The last gear stage of a concrete mixer turns the drum at 26 rpm from a shaft at 240 rpm. The drum carries a cast ring of 120 module 5 crown teeth, which mesh at a radius of 301.5 mm; their tips stand 30 mm from the shaft's axis and their feet 41.25 mm. The ring's flanks are cast to suit 1.2° of draft on the mating teeth, with the wide end at the spacer, away from the drum's axis. The shaft is 15 mm in diameter with a 5 mm wide key standing 2 mm proud, and it leaves 19 mm of length between a circlip and a spacer. Full motor power brings 22 Nm. The mesh runs dry behind a guard, with some grit, and the ring may wander by a few tenths of a millimetre. The plan is for 4,000 mixers a year, one gear in each.

240 to 26 rpm against 120 teeth asks for 13 teeth. So few would be undercut at a 20° pressure angle, so I shift the profile outward by 0.3 module; about 0.24 is the least that avoids it. The tip radius becomes 39 mm and the root radius 27.75 mm, which leaves at least 2.25 mm of clearance at both ends of the mesh.

The tooth force is 22 / 0.0327 = 670 N. On a tooth 11.25 mm high, 19 mm wide and about 8.5 mm thick at the root, that is 33 MPa, or twice as much if only half the width bears. Cast iron carries this.

At such loads and speeds the teeth can stay as sand cast, with 1.2° of draft and 2 mm root radii, which saves gear cutting. Only the wide end is faced, and the bore reamed and broached for the key.

The part in FreeCAD (millimetres):

```python
"""Pinion."""

from math import acos, asin, cos, degrees, pi, radians, sin, sqrt, tan
import FreeCAD as App
import Part
from FreeCAD import Vector

CAST_DRAFT = 1.2
CAST_STOCK = 1.5
MODULE = 5
PINION_TEETH = 13
SHIFT = 0.3
PRESSURE = 20
PINION_W = 19
ROOT_R = 2
SMALL = (15, 28, 7)
KEY_B = 5
KEYWAY = 9.8


def keyed_bore():
    """The 15 mm bore with its keyway to DIN 6885, as a cutter."""
    bore = Part.makeCylinder(SMALL[0] / 2, 4 * PINION_W, Vector(0, 0, -2 * PINION_W))
    keyway = Part.makeBox(KEYWAY, KEY_B, 4 * PINION_W, Vector(0, -KEY_B / 2, -2 * PINION_W))
    return bore.fuse(keyway)


PINION_BASE = MODULE * PINION_TEETH / 2 * cos(radians(PRESSURE))


def spread(r):
    """Half the angle that a pinion tooth takes up at radius r."""
    angle, slant = radians(PRESSURE), acos(min(PINION_BASE / r, 1))
    return (pi / 2 + 2 * SHIFT * tan(angle)) / PINION_TEETH + tan(angle) - angle - tan(slant) + slant


def polar(r, angle):
    """The point at radius r and an angle in radians."""
    return Vector(r * cos(angle), r * sin(angle), 0)


def pinion_outline(z):
    """Involute teeth, each flank drawn as one arc; a tooth lies on +x.

    The outline is full size at the wide end of the casting and drawn in
    by the draft at any lower z.
    """
    inset = (PINION_W + CAST_STOCK - z) * tan(radians(CAST_DRAFT))
    root, tip = (MODULE * (PINION_TEETH / 2 + SHIFT + high) for high in (-1.25, 1))
    middle = (PINION_BASE + tip) / 2
    pitch = 2 * pi / PINION_TEETH
    side = spread(PINION_BASE)

    # The root fillet runs from the radial side of the tooth to the root circle
    turn = asin(ROOT_R / (root + ROOT_R))
    foot = (root + ROOT_R) * cos(turn)
    along, across = polar(1, side), polar(1, side + pi / 2)
    foot_end = along * foot - across * inset
    fillet_middle = polar(root + ROOT_R, side + turn) + polar(ROOT_R + inset, side + turn / 2 + 5 * pi / 4)
    root_end = polar(root - inset, side + turn)

    # The flank arc meets the tip and the radial side of the tooth
    flank = Part.Circle(polar(PINION_BASE, side), polar(middle, spread(middle)), polar(tip, spread(tip)))
    centre, radius = flank.Center, flank.Radius - inset
    tip_x = tip * cos(spread(tip)) - inset
    tip_end = Vector(tip_x, centre.y + sqrt(radius**2 - (tip_x - centre.x) ** 2), 0)
    reach = centre.dot(along) + sqrt(radius**2 - (centre.dot(across) + inset) ** 2)
    base_end = along * reach - across * inset
    flank_middle = centre + ((tip_end + base_end) * 0.5 - centre).normalize() * radius

    half = [tip_end, flank_middle, base_end, foot_end, fillet_middle, root_end]
    tooth = [Vector(p.x, -p.y, 0) for p in reversed(half)] + half
    tooth += [polar(root - inset, pitch / 2), polar(root - inset, pitch - side - turn)]

    edges = []
    for i in range(PINION_TEETH):
        spin = App.Rotation(Vector(0, 0, 1), degrees(i * pitch))
        p = [spin.multVec(point) + Vector(0, 0, z) for point in tooth]
        edges += [
            Part.Arc(p[0], p[1], p[2]).toShape(),
            Part.LineSegment(p[2], p[3]).toShape(),
            Part.Arc(p[3], p[4], p[5]).toShape(),
            Part.LineSegment(p[5], p[6]).toShape(),
            Part.Arc(p[6], p[7], p[8]).toShape(),
            Part.LineSegment(p[8], p[9]).toShape(),
            Part.Arc(p[9], p[10], p[11]).toShape(),
            Part.Arc(p[11], p[12], p[13]).toShape(),
        ]
    return Part.Wire(edges)


def pinion_casting():
    """The teeth stay as cast; the wide end has stock for facing."""
    return Part.makeLoft([pinion_outline(0), pinion_outline(PINION_W + CAST_STOCK)], True, True)


facing = Part.makeCylinder(MODULE * PINION_TEETH, 2 * CAST_STOCK, Vector(0, 0, PINION_W))

pinion = pinion_casting().cut(facing).cut(keyed_bore())

result = pinion
Part.show(result)
```
